The two flat lids of a chain guard on a field robot need something to screw down to along the left wall. Take as datum the top of that wall's inner face, at the middle of its width; x runs rearward. Two M8 bolts pass the wall at x = -19.05 and +19.05, 19.05 mm below the top, and their nuts are inside. The lids' undersides are level with the wall's top. Their M5 screws come down at x = -14, 25 and 56, 13.3 mm inward from the wall, and the seam between the lids is at x = 42. The wall itself ends at x = 38.1. The lids weigh 0.3 kg together and come off for service. It sees dust and spray; two pieces are needed a year.

Screws from above and bolts from the side ask for an angle. The load is only two light lids, so 2 mm aluminium 5052-H32 is enough; it is cut by laser and bent once with a 2 mm inside radius.

The upright leg is 32 mm high and has two 9 mm holes, so the wall's own bolts hold the angle too. The level leg reaches 24 mm inward and has three 6.4 mm holes for pressed-in M5 nuts. Two millimetres is too thin for a durable M5 thread, and the lids are removed often. The holes lie clear of the bend, so the nuts sit on flat sheet.

The piece runs from x = -32 to 68. It stands 30 mm past the wall's rear edge because the rear lid's screw is at 56. One angle thus carries both lids and keeps them level near the seam.

CAD program (build123d, mm):

```python
"""Left lid angle."""

from collections import namedtuple
from build123d import *

Series = namedtuple("Series", "cell slot lip room shoulder depth core thread access end_screw clip")
HEAVY = Series(cell=38.1, slot=8.2, lip=4, room=20, shoulder=6.2, depth=12.3, core=6.8, thread=8, access=7, end_screw=25, clip=(17, 1.6))  # 15 series
U = HEAVY.cell
CLEAR = {3: 3.4, 4: 4.5, 5: 5.5, 6: 6.6, 8: 9, 10: 11}
NOSE_W = 6 * U
SHEET_T, BEND_R, CLINCH_HOLE = 2, 2, 6.4
LID_SCREWS, LID_SCREW_Y = (-14, 25, 56), 101  # from the middle of the guard
LID_ANGLE_X, LID_ANGLE_LEG = (-32, 68), (32, 24)
X = Vector(1, 0, 0)
Y = Vector(0, 1, 0)
CUT, LOW = Mode.SUBTRACT, (Align.CENTER, Align.CENTER, Align.MIN)


def rod(d, z0, z1, places=((0, 0),), mode=Mode.ADD):
    """Cylinders along z."""
    with Locations(*[(x, y, z0) for x, y in places]):
        Cylinder(d / 2, z1 - z0, align=LOW, mode=mode)


def rod_along(d, start, way, length, mode=Mode.ADD):
    with Locations(Plane(start, z_dir=way)):
        Cylinder(d / 2, length, align=LOW, mode=mode)


def about(size):
    return -size / 2, size / 2


def bent_strip(corners, t):
    """The section of a strip bent through right angles, from its middle line."""
    with BuildSketch() as section:
        with BuildLine() as middle:
            FilletPolyline(*corners, radius=BEND_R + t / 2)
        trace(middle.line, t)
    return section.sketch


side = -1

half = SHEET_T / 2
section = bent_strip([(-side * half, -LID_ANGLE_LEG[0]), (-side * half, -half), (-side * LID_ANGLE_LEG[1], -half)], SHEET_T)
with BuildPart() as part:
    extrude(Plane.YZ.offset(LID_ANGLE_X[0]) * section, LID_ANGLE_X[1] - LID_ANGLE_X[0], dir=X)
    rod(CLINCH_HOLE, -SHEET_T, 0, [(x, side * (LID_SCREW_Y - NOSE_W / 2)) for x in LID_SCREWS], CUT)
    for x in about(U):
        rod_along(CLEAR[8], (x, 0, -U / 2), -Y * side, SHEET_T, CUT)

result = part.part
```
